Between a motor's rear face (the datum) and its encoder board sits the part described here, 10,000 a year.
- Motor: a boss 15 mm across and 2.5 mm high; M2 threads 9.8 mm from the axis at 90° and 270°.
- Board: 25.8 mm across, front face at 12.4 mm, 1.6 mm thick. The screws pass through it, in 2.2 mm holes. A 1.6 mm hole, 10.6 mm from the axis at 36°, must stop it from going on the wrong way round.
- Socket: hangs from the board to 8.15 mm, its mouth 12.2 mm from the axis at 180°. A finger must reach the plug's latch.
- Cap: 27.4 mm inside, to be centred. Its notch at 180° is 16.4 mm wide at the foot, narrows by 3° a side from 1 mm up, and must be closed below the socket.
- Spinning hub: 8 mm across, up to 9.5 mm.
- Each screw clamps with about 125 N; 105 °C.

Three things must be centred in a row: base on motor, board on base, cap on base. One moulding does the first and the last. A 15.1 mm bore fits the boss, and a disc 27.2 mm across and 2.2 mm thick fits inside the cap with 0.1 mm a side. The board is centred by the M2 screws, which have 0.1 mm a side in its holes.

Two pillars rise to 12.4 mm round the screws, so the clamping force goes straight down to the motor. At their tops, 4.4 mm outside and 2.5 mm inside, 125 N makes about 12 MPa, which glass-filled PBT bears at 105 °C. A third post ends in a 1.4 mm peg for the board's odd hole; turned round, the board will not seat.

A sill 1.4 mm thick closes the notch up to 7.9 mm, just under the socket. Its outer face stands 11.8 mm from the axis, set back from the rim, which leaves a fingertip room at the latch. Posts and sill have 1° of draft. A flat on the rim leaves room for the gate's stub.

The model, in build123d:

```python
"""Encoder base. Carries the board. The motor's boss centres it, its rim centres the cap, and its sill shuts the cap's notch under the socket."""

import math
from build123d import *

LEAD_IN = 0.3
DRAFT, ROOT_FILLET, GATE_ROOM = 1, 0.4, 0.5  # of mouldings; a flat leaves room for the gate's stub
BOSS_D = 15
BOSS_END = 2.5
SCREW_R = 9.8
PLAY = 0.1  # beside mouldings
CAP_D = 30
CAP_DRAFT = 0.7
CAP_WALL = 1.3
WINDOW_WIDTH = 16.4
WINDOW_DRAFT = 3
SILL_R, SILL_WALL, SILL_TOP = 11.8, 1.4, 7.9  # set back under the plug, which leaves a fingertip room at its latch
BASE_D, BASE_THICK, BASE_PARTING, PILOT_BORE = CAP_D - 2 * CAP_WALL - 2 * PLAY, 2.2, 1, BOSS_D + PLAY
BASE_FLAT = CAP_D / 2 - CAP_WALL - GATE_ROOM
PILLAR_D, PILLAR_BORE, PILLAR_HEIGHT = 4.8, 2.2, 12.4
KEY_R, KEY_ANGLE, KEY_POST_D, KEY_D = 10.6, 36, 3, 1.4  # the board goes on one way only
BOARD_THICK = 1.6
ON_BASE = (Align.CENTER, Align.CENTER, Align.MIN)


def polar(radius, angle, z=0):
    return Vector(radius * math.cos(math.radians(angle)), radius * math.sin(math.radians(angle)), z)


def lean(height, angle=DRAFT):
    """What a drafted wall moves over its height."""
    return height * math.tan(math.radians(angle))


def half_section(*corners):
    """The section of a round piece, from its corners as (diameter, z)."""
    with BuildSketch(Plane.XZ) as section:
        with BuildLine():
            Polyline(*[(d / 2, z) for d, z in corners], close=True)
        make_face()
    return section.sketch


def roots(piece, z):
    """The inside corners where posts stand on a moulding's floor at this height."""
    return [e for e in piece.edges().filter_by_position(Axis.Z, z - 1e-3, z + 1e-3) if e.is_closed and (e.arc_center - Vector(0, 0, z)).length > 1]


def window_outline(top, play=0):
    """The notch in the cap's wall for the plug, seen from the side."""
    foot = WINDOW_WIDTH / 2 - play
    head = foot - lean(top - BASE_PARTING, WINDOW_DRAFT)
    with BuildSketch(Plane.YZ) as outline:
        Polygon((-foot, 0), (foot, 0), (foot, BASE_PARTING), (head, top), (-head, top), (-foot, BASE_PARTING), align=None)
    return outline.sketch


slope, back = lean(SILL_TOP - BASE_THICK), SILL_WALL - SILL_R
with BuildPart() as base:
    with BuildSketch(Plane.XZ):
        Polygon((-SILL_R, 0), (back, 0), (back, BASE_THICK), (back - slope, SILL_TOP), (slope - SILL_R, SILL_TOP), (-SILL_R, BASE_THICK), align=None)
    extrude(amount=CAP_D, both=True)
    extrude(window_outline(SILL_TOP, PLAY), CAP_D, dir=(-1, 0, 0), mode=Mode.INTERSECT)
    revolve(half_section((0, 0), (BASE_D, 0), (BASE_D, BASE_THICK - LEAD_IN), (BASE_D - 2 * LEAD_IN, BASE_THICK), (0, BASE_THICK)), Axis.Z)
    split(bisect_by=Plane.YZ.offset(BASE_FLAT), keep=Keep.BOTTOM)
    with BuildSketch(Plane.XY.offset(BASE_THICK)):
        with PolarLocations(SCREW_R, 2, 90):
            Circle(PILLAR_D / 2)
        with Locations(polar(KEY_R, KEY_ANGLE)):
            Circle(KEY_POST_D / 2)
    extrude(amount=PILLAR_HEIGHT - BASE_THICK, taper=DRAFT)
    fillet(roots(base, BASE_THICK), ROOT_FILLET)
    revolve(half_section((0, 0), (PILOT_BORE + 2 * LEAD_IN, 0), (PILOT_BORE, LEAD_IN), (PILOT_BORE, BOSS_END + LEAD_IN), (0, BOSS_END + PILOT_BORE)),
            Axis.Z, mode=Mode.SUBTRACT)
    with Locations(polar(KEY_R, KEY_ANGLE, PILLAR_HEIGHT)):
        Cylinder(KEY_D / 2, BOARD_THICK, align=ON_BASE)
    with PolarLocations(SCREW_R, 2, 90):
        Hole(PILLAR_BORE / 2)
    with Locations((0, 0, BASE_PARTING)), PolarLocations(SCREW_R, 2, 90):
        depth = PILLAR_HEIGHT - BASE_PARTING
        Cone(PILLAR_BORE / 2, PILLAR_BORE / 2 + lean(depth, CAP_DRAFT), depth, align=ON_BASE, mode=Mode.SUBTRACT)

result = base.part
```
